A hub-motor wheel turns on an axle that stands still, and this part holds that axle on a robot's pine deck, 15 mm thick, which may be recessed for it. The axle is 15.95 mm in diameter with a flat 6 mm above its centre, and its centreline lies 5.5 mm above the deck's top. A clamp plate, 46 x 42 mm, presses on the flat and is held by four M5 screws, 13 mm either way from the part's middle. Four more M5 bolts, 13 mm along the axle and 37 across it, tie the part between the deck and a wooden block above. The wheel's middle is 55 mm outboard and its hub begins at 29.5; it brings 150 N upwards and 12 Nm of motor torque about the axle. Twenty a year, for dry rooms.

Twelve newton-metres on a 16 mm shaft would crush wood, so the seat is milled from 6061-T6 flat bar. The axle's lowest line is 2.5 mm below the deck's top, so the seat must sink in. At 6 mm deep it keeps 3.5 mm of metal under the axle.

The axle drops into a round-bottomed channel that is open at the top. The seat is 16.5 mm high and ends 1 mm below the flat, so the clamp plate bears on the flat and never bottoms on the seat. The clamp holes are tapped right through. Four M5 screws at 2.5 Nm give about 10 kN, and over half the flat's width, 5.3 mm, that holds some 53 Nm.

A length of 88 mm leaves 4.2 mm of metal beyond the outer bolt holes. The 4 mm corners let the seat drop into a routed pocket, and both faces have 0.5 mm chamfers.

The model, in build123d:

```python
"""Axle seat. z = 0 is its underside, 6 mm below the deck's top; x runs along the axle."""

from build123d import *

CLEAR_M5 = 5.5
LEAD_IN = 0.5
DECK_Z, DECK_T = 62, 15
DECK_TOP = DECK_Z + DECK_T
BLOCK_BOLTS = [(x, y) for y in (-37, 37) for x in (-13, 13)]
SEAT_W, SEAT_L, SEAT_H, SEAT_R, SEAT_SUNK = 46, 88, 16.5, 4, 6
CLAMP_SCREWS = [(x, y) for y in (-13, 13) for x in (-13, 13)]
TYRE_D = 165
AXLE_Z = TYRE_D / 2
STUB_D = 16
RIGHT = (1, 0, 0)
REAR = (0, 1, 0)
ON_END = (Align.CENTER, Align.CENTER, Align.MIN)
CUT = Mode.SUBTRACT


def facing(point, way, x=None):
    """A place whose z points along way."""
    return Location(Plane(point, x_dir=x or (REAR if abs(way[0]) > 0.9 else RIGHT), z_dir=way))


def around(middle, size):
    return middle - size / 2, middle + size / 2


def pad(w, h, r, z, at=(0, 0), mode=Mode.ADD):
    with BuildSketch(Plane.XY.offset(z[0])) as outline:
        with Locations(at):
            RectangleRounded(w, h, r)
    extrude(outline.sketch, z[1] - z[0], mode=mode)


def rounds(points, d, z, mode=Mode.ADD):
    with Locations(*[(x, y, z[0]) for x, y in points]):
        Cylinder(d / 2, z[1] - z[0], align=ON_END, mode=mode)


def bore(point, way, d, depth, mode=CUT):
    with Locations(facing(point, way)):
        Cylinder(d / 2, depth, align=ON_END, mode=mode)


def prism(outline, plane, span, mode=Mode.ADD):
    with BuildSketch(plane.offset(span[0])) as section:
        Polygon(*outline, align=None)
    extrude(section.sketch, span[1] - span[0], dir=plane.z_dir, mode=mode)


SEAT_AXIS = AXLE_Z - DECK_TOP + SEAT_SUNK

with BuildPart() as seat:
    pad(SEAT_W, SEAT_L, SEAT_R, (0, SEAT_H))
    chamfer(seat.edges().group_by(Axis.Z)[0] + seat.edges().group_by(Axis.Z)[-1], LEAD_IN)
    bore((-SEAT_W / 2, 0, SEAT_AXIS), RIGHT, STUB_D, SEAT_W)
    mouth = [(STUB_D / 2, SEAT_AXIS), (STUB_D / 2, SEAT_H - LEAD_IN), (STUB_D / 2 + LEAD_IN, SEAT_H)]
    prism(mouth + [(-y, z) for y, z in mouth[::-1]], Plane.YZ, around(0, SEAT_W), CUT)
    rounds(BLOCK_BOLTS, CLEAR_M5, (0, SEAT_H), CUT)
    rounds(CLAMP_SCREWS, 5, (0, SEAT_H), CUT)  # M5

result = seat.part
```
